The back of a wheeled laser cabinet, with all its outlets. Heights are from the floor plate's top, sides from the centreline, plus to the right as seen from the front, in mm.

- Side walls 546 apart; lid underside at 1,047. The lid's two M5 screws enter at 1,033, ±180.
- Two 120 mm fans inside at 787, ±130, screws on 105 squares.
- A chiller's air duct, 430 wide and 320 high, ends here at floor level.
- Service opening for hoses, at least 200 high and 450 wide, centred at 437. Its hatch has six M5 screws at 342, 437 and 532, ±247.
- Glands: M63 at 607, −20; M32 at 587, −190; five M20 at 587, −110, 60, 120, 180 and 235.
- Main switch, 50 square, at 669, −110, screws on a 62 square. M6 earth stud at 657, −190.
- Fingers stay out of the fans. Indoors. 200 a year.

Nearly everything here is a hole, so the wall is one laser-cut sheet of 2 mm DC01, and the many openings cost only cutting time. Both sides are bent forward 30 mm. The flanges stiffen a web that is one third cut away, and lie flat on the side walls for welding. The sheet ends 5 mm below the lid.

In front of each fan are eleven slots, 6 mm high and shortened to a circle. They keep fingers out and leave about 57% of the fan's opening free. The duct gets 72 slots of 8 × 128 mm in three columns, with 4 mm webs between rows.

The service opening is 210 × 464 mm, which leaves room beside it for the hatch's screws. An M5 thread in 2 mm sheet would have only two and a half turns, so eight 6.4 mm holes take pressed-in nuts for hatch and lid. Glands and switch have their own cut-outs. Powder coating follows welding.

CAD program (CadQuery, mm):

```python
"""Rear wall. z runs up from the ground, which is 113 below the floor plate's top; y runs back from the cabinet's front; x runs from the centreline, to the right as seen from the front."""

import math
import cadquery as cq

CABINET_W, CABINET_D, CABINET_LOW, CABINET_TOP, SHEET = 550, 1150, 108, 1162, 2
CLEARANCE = {3: 3.4, 4: 4.5, 5: 5.5, 6: 6.6, 8: 9, 10: 11, 12: 13.5, 16: 17.5}


def grid(us, vs):
    return [(u, v) for u in us for v in vs]


def around(centre, du, dv):
    return grid((centre[0] - du, centre[0] + du), (centre[1] - dv, centre[1] + dv))


INSIDE = CABINET_W / 2 - SHEET
FLOOR_TOP = CABINET_LOW + 5
BODY_REAR = CABINET_D - SHEET
SHEET_BEND = 2
LID_LOW = CABINET_TOP - 24
FLANGE = 30
CLINCH_HOLE = 6.4
FANS = [(900, -130), (900, 130)]
FAN_PITCH = 105
FAN_SCREWS = [p for c in FANS for p in around(c, FAN_PITCH / 2, FAN_PITCH / 2)]
CONDUIT_PORT, MAINS_PORT, SIGNAL_PORT, GAS_PORT, EARTH_STUD = (720, -20), (700, -190), (700, -110), (700, 120), (770, -190)
WELD_PORT, ENCLOSURE_PORT, GUARD_PORT = (700, 60), (700, 180), (700, 235)
CONDUIT_GLAND = 63  # split, like its nut; the fibre's plug passes through its hole
SMALL_PORTS = [SIGNAL_PORT, GAS_PORT, WELD_PORT, ENCLOSURE_PORT, GUARD_PORT]  # one lead to a gland
MAIN_SWITCH = (782, -110)
SWITCH_BODY = 50
SWITCH_PITCH = 62
SWITCH_SCREWS = around(MAIN_SWITCH, SWITCH_PITCH / 2, SWITCH_PITCH / 2)
LID_SCREWS = grid([LID_LOW + 8], (-180, 180))
DUCT_TOP = FLOOR_TOP + 320
HATCH_SCREWS = grid((455, 550, 645), (-247, 247))

# The bent sheet: a web with a flange forward at each side
height = CABINET_TOP - 7 - FLOOR_TOP
base = cq.Workplane("XY", origin=(0, BODY_REAR - FLANGE, FLOOR_TOP))
hollow = (
    base.box(2 * (INSIDE - SHEET), FLANGE - SHEET, height, centered=(True, False, False))
    .edges("|Z and >Y").fillet(SHEET_BEND)
)
wall = (
    base.box(2 * INSIDE, FLANGE, height, centered=(True, False, False))
    .edges("|Z and >Y").fillet(SHEET_BEND + SHEET)
    .cut(hollow)
)

# Openings in the web are drawn in (z, x)
web = cq.Workplane("ZX", origin=(0, BODY_REAR - SHEET, 0))

for v in range(-50, 51, 10):
    half = round(math.sqrt(57 ** 2 - v * v))
    wall = wall.cut(web.pushPoints([(z + v, x) for z, x in FANS]).slot2D(2 * half, 6, 90).extrude(SHEET))

louvres = grid(range(FLOOR_TOP + 24, DUCT_TOP - 12, 12), (-138, 0, 138))
wall = wall.cut(web.pushPoints(louvres).slot2D(128, 8, 90).extrude(SHEET))

for d, at in (
    (CONDUIT_GLAND + 0.4, [CONDUIT_PORT]),
    (32.4, [MAINS_PORT]),
    (6, [EARTH_STUD]),
    (20.4, SMALL_PORTS),
    (CLINCH_HOLE, LID_SCREWS + HATCH_SCREWS),
    (CLEARANCE[4], FAN_SCREWS + SWITCH_SCREWS),
):
    wall = wall.cut(web.pushPoints(at).circle(d / 2).extrude(SHEET))

hatch_opening = web.moveTo(550, 0).rect(210, 464).extrude(SHEET).edges("|Y").fillet(12)
switch_opening = web.moveTo(*MAIN_SWITCH).rect(SWITCH_BODY + 1, SWITCH_BODY + 1).extrude(SHEET).edges("|Y").fillet(3)
wall = wall.cut(hatch_opening).cut(switch_opening)

result = wall
```
